A racing drone's motor needs a shaft that joins its rotor and propeller to two bearings. Heights in mm from the motor's mounting face.
- Bearings with a 2 mm bore at z = 0 to 2.5 and 6.5 to 9. Their inner rings are 3 mm outside. The shaft must slide in by hand.
- Rotor top: bore 2 H7, from z = 9.3 to 12.2. It must never slip or sink.
- Propeller: 1.5 mm bore, 4.1 deep, seated at z = 12.2.
- Below: a DIN 6799 clip, size 1.5, 0.4 thick, with its top at z = -0.4 under a shim.
- The arm leaves 2 mm below z = 0.
- Torque up to 21 mN m at 36,000 rpm; 2.4 N of upward pull; crashes on the propeller.
- 8,000 a year.

Three fits on one thin bar decide this part. The journal is 1.99 mm, so it slides into the bearings. The rotor's seat is 2.017 mm, a press fit in the H7 bore. The propeller's pin is 1.5 mm, knurled to 1.6 mm over its upper 2.2 mm, and stands 4 mm proud.

Between journal and seat is a collar, 2.8 mm across and 0.3 mm thick. It stops the rotor at the right height and rests on the upper bearing's inner ring without touching the outer one. A groove near the bottom takes the clip, which carries the upward pull.

Torque is no problem: 21 mN m in the 1.5 mm pin makes 16 x 21 / (π x 1.5³) = 32 MPa. Bending in a crash is the harder case, so the steel is 420 stainless, turned, hardened and then ground on journal and seat. The end stays 0.4 mm inside the arm's thickness.

The part in CadQuery (millimetres):

```python
"""Shaft. The pin is drawn smooth; its knurl, 1.6 over the crests on the upper 2.2, is left out."""

import cadquery as cq

TUBE_TOP = 9
COLLAR_D, COLLAR_T = 2.8, 0.3  # the shaft's collar stops the bell and stands on the upper bearing
SHIM_T, END_PLAY = 0.3, 0.1  # the shim is picked from 0.1 to 0.5 thick to leave this play
PROP_SEAT = 12.2
SHAFT_D, PIN_D, PIN_L, SHAFT_END = 2, 1.5, 4, -1.6
SHAFT_PRESS, SHAFT_PLAY = 0.017, 0.01  # 2 s6 in the bell's H7 bore; 2 f6, which slides into the bearings
CLIP_GROOVE, CLIP_T = 1.5, 0.4  # DIN 6799
BREAK = 0.15
CLIP_Z = -END_PLAY - SHIM_T - CLIP_T
GROOVE_Z = (CLIP_Z, CLIP_Z + CLIP_T + 0.05)
BELL_UNDER = TUBE_TOP + COLLAR_T


def revolved(profile):
    """A solid turned about z from (radius, z) points."""
    return cq.Workplane("XZ").polyline(profile).close().revolve(360, (0, 0), (0, 1))


journal, seat, pin, top = (SHAFT_D - SHAFT_PLAY) / 2, (SHAFT_D + SHAFT_PRESS) / 2, PIN_D / 2, PROP_SEAT + PIN_L

result = revolved([
    (0, SHAFT_END), (journal - BREAK, SHAFT_END), (journal, SHAFT_END + BREAK),
    (journal, GROOVE_Z[0]), (CLIP_GROOVE / 2, GROOVE_Z[0]), (CLIP_GROOVE / 2, GROOVE_Z[1]), (journal, GROOVE_Z[1]),
    (journal, TUBE_TOP), (COLLAR_D / 2, TUBE_TOP), (COLLAR_D / 2, BELL_UNDER), (seat, BELL_UNDER),
    (seat, PROP_SEAT - BREAK), (seat - BREAK, PROP_SEAT),
    (pin, PROP_SEAT), (pin, top - BREAK), (pin - BREAK, top), (0, top),
])
```
